The panel divides a fibre wall box into operator's and customer's sides. It carries 24 SC duplex adapters and catches the door latch. Datum: its underside; x from the middle, y forward from the back's outer face.

- Adapters: cut-out 26.2 x 9.6, flange 34.7 x 9.3, sheet under 2.1 mm. Fingers must reach each plug.
- Sides: inner faces x ±135.5. Ledges below have M4 threads at x ±126.5, y 40 and 105; bending scatters them sideways.
- Mounting plate: face at y 13.5.
- Door: inner face lands at y 128 and reaches 13 above the datum.
- Latch: axis at x -38, 14 below the datum. Its cam, 16 wide and 26 long, turns upright between y 117.8 and 119.8.

A hand's pull on the shut door ends here. Indoors; 2,000 a year.

Twelve columns at 17 mm pitch leave 7.7 mm between adapters for a plug's grip. Two rows, 48 mm apart, leave 13.3 mm between flanges. The field is under 200 mm wide and clears the ledges easily.

I choose 1.5 mm galvanised DX51D: thin enough for the clips, and in need of no coat that would close the cut-outs. A turret punch makes all 24 with one rectangular tool.

The cam rises through a 54 x 9 mm slot. It catches behind the slot's front edge with 0.7 mm of play, and its tip ends 10.5 mm above the sheet. The slot stays 10 mm clear of the front adapters' flanges.

The front edge turns up 9 mm. That stiffens the strip in front of the slot, where the door pulls, and gives the door a flat landing. The screw holes are 6 x 4.5 mm slots, which let the screws shift 1 mm either way across the box.

The part in FreeCAD (millimetres):

```python
"""Adapter panel. Underside on z = 0; y starts at the back's outer face, as in the brief, but is negative towards the door."""

import math

import FreeCAD as App
import Part
from FreeCAD import Vector

WIDTH = 280
DEPTH = 130
T, THICK = 1.5, 2  # sheet, thicker for the door; every inside radius is one thickness
BEND = 2 * T
SEAM = 0.5
DOOR_PLAY = 1
HALF = WIDTH / 2 - THICK - DOOR_PLAY  # outside of a side
FRONT = DEPTH - THICK  # inside of the shut door
PLATE_BACK = 12  # on standoffs in the back
PLATE_FACE = PLATE_BACK + T
CUTOUT = (9.6, 26.2)
PANEL_PITCH, PANEL_COLUMNS, PANEL_ROWS = 17, 12, (-36, -84)
CUTOUTS = [((i - (PANEL_COLUMNS - 1) / 2) * PANEL_PITCH, y) for y in PANEL_ROWS for i in range(PANEL_COLUMNS)]
PANEL_LIP, PANEL_CORNER = 9, 5
PANEL_SCREWS = [(s * (HALF - 10.5), y) for s in (-1, 1) for y in (-40, -105)]
PANEL_SLOT = (6, 4.5)
LATCH_X = -38
LATCH_L = 16
CAM_CRANK = 6
CAM_SLOT, CAM_PLAY = (54, 9), 0.5
CAM_SLOT_Y = -DEPTH + LATCH_L - CAM_CRANK - CAM_PLAY + CAM_SLOT[1] / 2

width, rear = 2 * (HALF - T - SEAM), -PLATE_FACE - 0.5


def section_point(y, z):
    return Vector(-width / 2, y, z)


def bend_arc(start, end, radius):
    d = radius * math.sqrt(0.5)
    middle = section_point(-FRONT + BEND - d, BEND - d)
    return Part.Arc(start, middle, end).toShape()


def rect_opening(x, y, length, height):
    return Part.makeBox(length, height, T, Vector(x - length / 2, y - height / 2, 0))


def slot_opening(x, y, length, diameter):
    r = diameter / 2
    s = length / 2 - r
    a, b = Vector(x - s, y - r, 0), Vector(x + s, y - r, 0)
    c, d = Vector(x + s, y + r, 0), Vector(x - s, y + r, 0)
    outline = Part.Wire([
        Part.LineSegment(a, b).toShape(),
        Part.Arc(b, Vector(x + s + r, y, 0), c).toShape(),
        Part.LineSegment(c, d).toShape(),
        Part.Arc(d, Vector(x - s - r, y, 0), a).toShape(),
    ])
    return Part.Face(outline).extrude(Vector(0, 0, T))


# the sheet and its front lip, in section
p = [
    section_point(rear, 0),
    section_point(-FRONT + BEND, 0),
    section_point(-FRONT, BEND),
    section_point(-FRONT, PANEL_LIP),
    section_point(-FRONT + T, PANEL_LIP),
    section_point(-FRONT + T, BEND),
    section_point(-FRONT + BEND, T),
    section_point(rear, T),
]
section = Part.Wire([
    Part.LineSegment(p[0], p[1]).toShape(),
    bend_arc(p[1], p[2], BEND),
    Part.LineSegment(p[2], p[3]).toShape(),
    Part.LineSegment(p[3], p[4]).toShape(),
    Part.LineSegment(p[4], p[5]).toShape(),
    bend_arc(p[5], p[6], BEND - T),
    Part.LineSegment(p[6], p[7]).toShape(),
    Part.LineSegment(p[7], p[0]).toShape(),
])
panel = Part.Face(section).extrude(Vector(width, 0, 0))
lip_corners = [
    e for e in panel.Edges
    if e.BoundBox.ZMin > PANEL_LIP - 0.01 and e.BoundBox.XLength < 0.01
]
panel = panel.makeFillet(PANEL_CORNER, lip_corners)

openings = [rect_opening(x, y, *CUTOUT) for x, y in CUTOUTS]
openings.append(rect_opening(LATCH_X, CAM_SLOT_Y, *CAM_SLOT))
openings += [slot_opening(x, y, *PANEL_SLOT) for x, y in PANEL_SCREWS]

result = panel.cut(openings)
Part.show(result)
```
